A small gear motor bends a robot finger by turning a screw, which draws a nut and a hollow rod along a barrel. Design the screw.

Heights are from the barrel's seat for the upper thrust bearing, positive toward the finger.

- Nut: thread 3 x 0.6; it travels between +0.4 and +22.3.
- The rod's 3.6 mm bore closes at +24.0 when the rod is fully drawn in.
- Two thrust ball bearings, 3 x 8 x 3.5 mm, hold the screw both ways. The upper one lies under the seat. The lower one is closed in by a 0.2 mm shim and a ring whose face is at -8.73.
- Drive: a coupler with a slot 1.7 mm wide, from -9.3 down to its floor at -10.8. No thrust may reach it.
- Thrust 92 N rated and 160 N peak, either way; torque up to 52 N mm.
- 500 a year, greased for life.

One turned piece of 303 stainless does the whole job. It cuts cleanly at this size and runs well against a bronze nut.

The thread runs from the bearing seat to +23.5, so the nut is fully engaged at both ends of its travel and the tip stays 0.5 mm short of the rod's closed bore. At the peak the thread's core of about 2.26 mm carries 160 / 4.0 mm2 = 40 MPa.

A collar of 5.6 mm sits between the two bearings and passes thrust to one or the other. Bearings and shim leave 1.53 mm for it; I make it 1.5, and the shim is picked to set the end play.

The lower end is milled to a tang 1.54 mm thick and 1.5 long. It has 0.08 mm on each side in the slot and stops 0.2 mm above its floor, so it passes torque but no thrust, and a slightly offset motor doesn't bind.

The model, in CadQuery:

```python
"""Lead screw. Z points toward the finger; the barrel's seat for the upper thrust bearing, from which the brief counts its heights, lies at z = -29."""

import cadquery as cq

RUN = 0.03
BREAK = 0.3
SCREW_D = 3
SCREW_TOP = -5.5
SCREW_TAIL = 2.1
COLLAR_D = 5.6
COLLAR_L = 1.5
THRUST_Z = -29
THRUST_W = 3.5
TANG = 1.6
TANG_L = 1.5
COLLAR_Z = THRUST_Z - THRUST_W
HEAD_Z = COLLAR_Z - COLLAR_L - THRUST_W

r, end = SCREW_D / 2, HEAD_Z - SCREW_TAIL
screw = (
    cq.Workplane("XZ")
    .polyline([
        (0, SCREW_TOP),
        (r - BREAK, SCREW_TOP),
        (r, SCREW_TOP - BREAK),
        (r, COLLAR_Z),
        (COLLAR_D / 2, COLLAR_Z),
        (COLLAR_D / 2, COLLAR_Z - COLLAR_L),
        (r, COLLAR_Z - COLLAR_L),
        (r, end + BREAK),
        (r - BREAK, end),
        (0, end),
    ])
    .close()
    .revolve(360, (0, 0, 0), (0, 1, 0))
)

half = TANG / 2 - RUN
flats = (
    cq.Workplane("XY", origin=(0, 0, end - 1))
    .pushPoints([(half + r, 0), (-half - r, 0)])
    .rect(SCREW_D, 4)
    .extrude(TANG_L + 1)
)

result = screw.cut(flats)
```
